- Sits between two crossing steel tubes of a table frame, where one M6 bolt pulls them together with about 1.7 kN.
- Along the bolt's axis: first the leg, a vertical tube of 24 mm diameter; then a 3 mm gap; then a horizontal tube of 20 x 1.2 mm, bent at 80 mm radius, with the outside of its bend toward the leg.
- The horizontal tube has a 10 mm hole in its near wall and a 6.5 mm hole in its far wall, both cut before it is painted.
- The buyer fits this joint by hand: the part must stay on the horizontal tube by itself and bring the leg sideways into line with the bolt.
- The tubes' paint must not chafe, and the bolt must not crush the thin horizontal tube.
- Sun, rain and frost. 200,000 a year.

Two round tubes crossing would touch at a point. This part gives each a fitted seat: a 12 mm radius trough for the leg on one side, and the bent tube's own shape on the other. Nylon (PA6) is kind to the paint and can be moulded to both curves.

A 9.9 mm spigot plugs into the 10 mm hole, where the paint makes it a push fit, and keeps the part in place during assembly. It runs on to the far wall of the tube and props it from inside against the nut.

The tightest place is the spigot's tip, about 33 mm²: 52 MPa if the tube's wall took none of the 1.7 kN, still to be tested.

Two wings, 2.5 mm thick and 16 mm high, reach 10 mm up the leg's sides and centre it. They stop short of its 12 mm radius, so the leg goes straight in. The mould parts at their tips, and the bolt hole widens slightly toward the leg for draft.

The part in OpenSCAD (millimetres):

```openscad
// Saddle. A spacer with two wings that cradle the leg.

$fn = 96;

DRAFT = 1;  // of the mouldings
LEG_D = 24;
BRACE_D = 20;
BRACE_WALL = 1.2;
BRACE_BEND_R = 80;
BRACE_ARC = 16;  // degrees of the bend, enough to span the spacer
WEB = 3;  // between the tubes
SPACER_D = 15;
SADDLE_H = 16;
SADDLE_WALL = 2.5;
SADDLE_WRAP = 10;
SPIGOT_D = 9.9;
BORE_DRAFT = 0.6;  // of the bolt hole
BOLT_HOLE = 6.5;

// The outside or the bore of the brace, the horizontal tube, below the saddle.
module brace_corner(radius) {
    translate([0, 0, -(WEB + BRACE_D) / 2 - BRACE_BEND_R])
        rotate([90, 0, 0])
            rotate(90 - BRACE_ARC / 2)
                rotate_extrude(angle = BRACE_ARC, $fn = 360)
                    translate([BRACE_BEND_R, 0])
                        circle(r = radius, $fn = 96);
}

// Through the saddle, widening toward the leg.
module bolt_bore() {
    h = BRACE_D + 2 * WEB;
    translate([0, 0, -BRACE_D - WEB / 2])
        cylinder(h = h, r1 = BOLT_HOLE / 2, r2 = BOLT_HOLE / 2 + h * tan(BORE_DRAFT));
}

// A cylinder around the leg's axis.
module along_leg(radius) {
    translate([0, 0, (WEB + LEG_D) / 2])
        rotate([90, 0, 0])
            cylinder(h = 2 * SADDLE_H, r = radius, center = true);
}

// A round pin that hangs from z = 0 and narrows downward.
module drafted_pin(d, h) {
    translate([0, 0, -h])
        cylinder(h = h, r1 = d / 2 - h * tan(DRAFT), r2 = d / 2);
}

// A block that hangs from z = 0 and narrows downward.
module drafted_block(size, h) {
    inset = 2 * h * tan(DRAFT);
    mirror([0, 0, 1])
        linear_extrude(height = h, scale = [1 - inset / size.x, 1 - inset / size.y])
            square(size, center = true);
}

// Plugs into the brace, and props its far wall against the nut.
module spigot() {
    difference() {
        drafted_pin(SPIGOT_D, BRACE_D + WEB);
        // tip
        difference() {
            translate([-BRACE_D / 2, -BRACE_D / 2, -BRACE_D * 3 / 2])
                cube(BRACE_D);
            brace_corner(BRACE_D / 2 - BRACE_WALL);
        }
    }
}

// Gives the saddle its seats: the leg above, along y, the brace's corner below, and the bolt along z.
module seated() {
    difference() {
        union() {
            difference() {
                children();
                brace_corner(BRACE_D / 2);
            }
            spigot();
        }
        along_leg(LEG_D / 2);
        bolt_bore();
    }
}

module wing_tips() {
    translate([0, 0, WEB / 2 + SADDLE_WRAP])
        children();
}

module wings() {
    intersection() {
        along_leg(LEG_D / 2 + SADDLE_WALL);
        wing_tips() drafted_block([2 * LEG_D, SADDLE_H], LEG_D);
    }
}

module saddle() {
    wings();
    wing_tips() drafted_pin(SPACER_D, LEG_D);
}

seated() saddle();
```
